- Holds a robot's turning touch-screen head, and a hood with cameras and a stop button, on top of two uprights.
- Datum: the uprights' rear faces (depth 0, rearward positive), centre plane, floor.
- Uprights: M4 bolts come through from the front at x = ±60, heights 958 and 988.
- Neck: flat seat at height 1113, M4 screws at x = ±56, depth 23. Its motor stands over the seat; its gears hang through, within x = ±23 and depth 35; the gear comes from below.
- Leads: those of the motor, the cameras and the stop button come up in front of depth 0, and pass back under the seat and up behind the gears, within x = ±37 and depth 50.
- Ceiling camera: on a level face at height 1200, depth 113, M3 screws from below at x = ±17.
- Tray camera: hangs under the same level sheet, M3 screws from above at x = ±7, depth 137.
- Hood: screws from below at x = ±52, depths 109 and 137, and from behind at (±60, 1080) and, at depth 156, (±40, 1213).
- Other covers: M4 screws at (±60, 1058) and (±30, 973).
- Stop button: terminals end at depth 156, centre, height 1211; leads run forward.
- Load: a 50 N push on the head at height 1277.
- 4,000 a year.

All the faces lie one behind the other in side view, so one bent strip can join them: up the uprights, back to the neck's seat, up a slope, level for the camera, and up to a tab at the rear. That is four bends in laser-cut S235, with no welding to pull the neck's seat out of true.

The strip is 144 mm wide and 4.76 mm thick. An 84 mm window clears the neck's gears and passes the leads, and a 46 mm gap between the legs lets the gear up from below. The weakest place is at height 1080, where two 30 mm strips each have a 4 mm hole. There 50 N × 197 mm = 9.9 N m, over 52 × 4.76² / 6 = 196 mm³, gives 50 MPa against a yield of 235.

The thickness also holds nearly seven turns of an M4 thread, so the bolts and the rear hood screws need no nuts. A 28 mm slot in the tab leaves room for the stop button's terminals and leads. Zinc plating protects it.

The part in FreeCAD (millimetres):

```python
"""Hood bracket. z is the height over the floor, and y runs rearward; the uprights' rear faces lie at y = -213, so depth is y + 213."""

import math
import FreeCAD as App
import Part
from FreeCAD import Vector

THICK = 4.76
CLEAR = {3: 3.4, 4: 4.5, 5: 5.5, 6: 6.6}  # ISO 273 clearance holes
SIDES = (1, -1)
HOOD_TOP = 1236
UPRIGHT_X = 70
CORE_X = 10
BOLT_X = UPRIGHT_X - CORE_X
FRONT_FACE = -213
HOOD_BOLTS = (958, 988)
COLUMN_SCREW_X = 30
COLLAR_SCREW, HOOD_SCREW, TIP_SCREW, LINER_TOP_SCREW = (BOLT_X, 1058), (BOLT_X, 1080), (40, 1213), (COLUMN_SCREW_X, 973)
SHELF_Z, HOOD_DECK_Z, TIP_TAB_Y = 1113, 1195, -57
HOOD_BOSSES = [(s * 52, y) for y in (-104, -76) for s in SIDES]
SKY_Y = -100
SKY_HOLES = 34
NECK_Y = -223
BASE_SCREW = (56, 33)
X, Y, Z = Vector(1, 0, 0), Vector(0, 1, 0), Vector(0, 0, 1)


def block(x0, x1, y0, y1, z0, z1):
    return Part.makeBox(x1 - x0, y1 - y0, z1 - z0, Vector(x0, y0, z0))


def rod(at, way, length, d):
    """A round bar from at along way."""
    return Part.makeCylinder(d / 2, length, Vector(*at), way)


def along_x(outline, x0, x1):
    """A side outline, as (y, z) corners, drawn out across the robot."""
    points = [Vector(x0, y, z) for y, z in outline]
    return Part.Face(Part.makePolygon(points + points[:1])).extrude(X * (x1 - x0))


def strip(path, t, half_width):
    """A sheet bent along the centre line path, with an inside radius of one thickness."""
    points = [Vector(0, y, z) for y, z in path]
    normals = [X.cross(b - a).normalize() for a, b in zip(points, points[1:])]
    mitres = [normals[0], *((a + b) * (1 / (1 + a.dot(b))) for a, b in zip(normals, normals[1:])), normals[-1]]
    outline = [p + m * (t / 2) for p, m in zip(points, mitres)][::-1] + [p - m * (t / 2) for p, m in zip(points, mitres)]
    sheet = along_x([(p.y, p.z) for p in outline], -half_width, half_width)
    inside, outside = [], []
    for p, m, a, b in zip(points[1:], mitres[1:], normals, normals[1:]):
        inward = math.copysign(t / 2, a.cross(b).x)
        inside.append(p + m * inward)
        outside.append(p - m * inward)
    for corners, radius in ((inside, t), (outside, 2 * t)):
        edges = [e for e in sheet.Edges if any(e.CenterOfMass.distanceToPoint(c) < 0.01 for c in corners)]
        sheet = sheet.makeFillet(radius, edges)
    return sheet


def across(points, d, y=0):
    """Holes through an upright leg of sheet whose front face lies at y, for each (x, z) and its mirror image."""
    return [rod((s * x, y, z), Y, THICK, d) for x, z in points for s in SIDES]


SKY_PLACES, TRAY_CAMERA_PLACES = [(s * SKY_HOLES / 2, SKY_Y) for s in SIDES], [(s * 7, -76) for s in SIDES]

t = THICK / 2
knee, crest = Vector(0, -170, SHELF_Z - t), Vector(0, -120, HOOD_DECK_Z + t)
slope = (crest - knee).normalize()
edge, normal = knee + slope * 24, X.cross(slope) * 10
low, high = edge - normal, edge + normal

bracket = strip([(FRONT_FACE + t, HOOD_BOLTS[0] - 13), (FRONT_FACE + t, SHELF_Z - t), (knee.y, knee.z), (crest.y, crest.z),
                 (TIP_TAB_Y - t, HOOD_DECK_Z + t), (TIP_TAB_Y - t, TIP_SCREW[1] + 9)], THICK, 72)
bracket = bracket.cut(along_x([(-220, 1080), (-160, 1080), (low.y, low.z), (high.y, high.z), (-220, 1130)], -42, 42))  # room for the pan gears and the leads
bracket = bracket.cut(block(-23, 23, -220, -200, 900, 1090))  # parts the two legs; the pan gear comes up between them
bracket = bracket.cut(block(-14, 14, -71, -40, HOOD_DECK_Z - 1, HOOD_TOP))  # room for the stop button
holes = across([(BOLT_X, z) for z in HOOD_BOLTS] + [COLLAR_SCREW, HOOD_SCREW, LINER_TOP_SCREW], 4, FRONT_FACE)
holes += across([TIP_SCREW], 4, TIP_TAB_Y - THICK)
holes += [rod((s * BASE_SCREW[0], NECK_Y + BASE_SCREW[1], SHELF_Z), -Z, THICK, 4) for s in SIDES]
holes += [rod((x, y, HOOD_DECK_Z), Z, THICK, 3.9) for x, y in HOOD_BOSSES]
holes += [rod((x, y, HOOD_DECK_Z), Z, THICK, CLEAR[3]) for x, y in SKY_PLACES + TRAY_CAMERA_PLACES]
bracket = bracket.cut(holes)

result = bracket.removeSplitter()
Part.show(result)
```
